Inside a robot's wrist, this short shaft carries a mitre gear at one end and drives the last axis's strain wave reducer with the other. Distances are from the point where the two gear axes cross.

- Mitre gear: 8 mm bore with a 2 mm keyway; back of hub at 20 mm; a 0.5 mm shim behind it sets the mesh. It has its own set screws.
- Keep the first 7 mm free for the other gear's shaft.
- Two ball bearings, 8 × 16 × 5 mm, from 22 to 27 and 31 to 36 mm, with a spacer between their inner rings.
- Wave generator: 8 mm bore with a 2 mm keyway, from 36 to 47 mm. It must not creep along the shaft.
- 0.51 N m peak, 6000 rpm, in grease.
- 1,200 a year.

Everything is located from one collar, 10 mm across and 1.5 mm wide, between 20.5 and 22 mm. The gear and its shim bear on one side. Bearings, spacer and wave generator stack up on the other.

An M3 screw in the shaft's end clamps that stack. For this the shaft stops at 46.7 mm, 0.3 mm short of the generator, so the washer presses on the hub and not on the shaft. The other end starts at 7.6 mm, clear of the crossing shaft.

The journals are 7.99 mm, a push fit in 8 mm bores. Two key seats, 8 mm long and 1.2 mm deep, take 2 mm keys. The peak torque puts 0.51 / 0.004 = 128 N on a key. Beside the end thread, 1.3 mm of steel remains under the key seat.

C45 bar is strong enough without hardening, because the gear and bearings bring their own hard surfaces. The shaft is turned and tapped, then its key seats are milled. The grease keeps off rust.

The part in CadQuery (millimetres):

```python
"""J6 input shaft."""

import cadquery as cq

EDGE = 0.3
PITCH_OF = {2.5: 0.45, 3: 0.5, 4: 0.7, 5: 0.8, 6: 1, 8: 1.25, 10: 1.5}

PRESS = 0.01
KEY_SEAT = {2: 1.2, 3: 1.8, 5: 3}  # square keys to DIN 6885: width, and depth of the seat in the shaft; they lie on +y
WRIST_SHAFT, WRIST_KEY, COLLAR_D, GENERATOR_HUB, GENERATOR_W = 8, 2, 10, 6, 5
END_SCREW = (3, 8)
END_GAP = 0.3
J6_DEPTH = 10
MITRE_BACK = 20
MITRE_TOE = 7.6
MITRE_SCREW = 15.5
WRIST_X = 46
HOLDER_X = WRIST_X - J6_DEPTH
COLLAR_END = MITRE_BACK + 2
GEAR_SHIM = (8, 14, 0.5)
JOURNAL = WRIST_SHAFT - PRESS
J6_GENERATOR_X = HOLDER_X + GENERATOR_HUB
GEAR_KEY = (MITRE_SCREW - 1, 8)
J6_GENERATOR_KEY = (J6_GENERATOR_X - 1, 8)

COLLAR_START = MITRE_BACK + GEAR_SHIM[2]
SHAFT_END = J6_GENERATOR_X + GENERATOR_W - END_GAP


def make_j6_input_shaft():
    collar = (
        cq.Workplane("XY", origin=(0, 0, COLLAR_START))
        .circle(COLLAR_D / 2)
        .extrude(COLLAR_END - COLLAR_START)
        .edges("%CIRCLE")
        .chamfer(EDGE)
    )
    shaft = (
        cq.Workplane("XY", origin=(0, 0, MITRE_TOE))
        .circle(JOURNAL / 2)
        .extrude(SHAFT_END - MITRE_TOE)
        .edges("%CIRCLE")
        .chamfer(EDGE)
        .union(collar)
    )

    # key seats
    for z, length in (GEAR_KEY, J6_GENERATOR_KEY):
        seat = (
            cq.Workplane("XZ", origin=(0, WRIST_SHAFT / 2, z))
            .slot2D(length, WRIST_KEY, 90)
            .extrude(KEY_SEAT[WRIST_KEY])
        )
        shaft = shaft.cut(seat)

    # end screw: the thread, and the pilot drill beyond it
    d, depth = END_SCREW[0], END_SCREW[1] - 0.5
    pilot = round(d - PITCH_OF[d], 1)
    deep = depth + 2 * PITCH_OF[d]
    end_screw = (
        cq.Workplane("XZ", origin=(0, 0, SHAFT_END))
        .polyline([
            (0, 0),
            (d / 2, 0),
            (d / 2, -depth),
            (pilot / 2, -depth),
            (pilot / 2, -deep),
            (0, -deep - 0.18 * pilot),
        ])
        .close()
        .revolve(360, (0, 0, 0), (0, 1, 0))
    )
    return shaft.cut(end_screw)


result = make_j6_input_shaft()
```
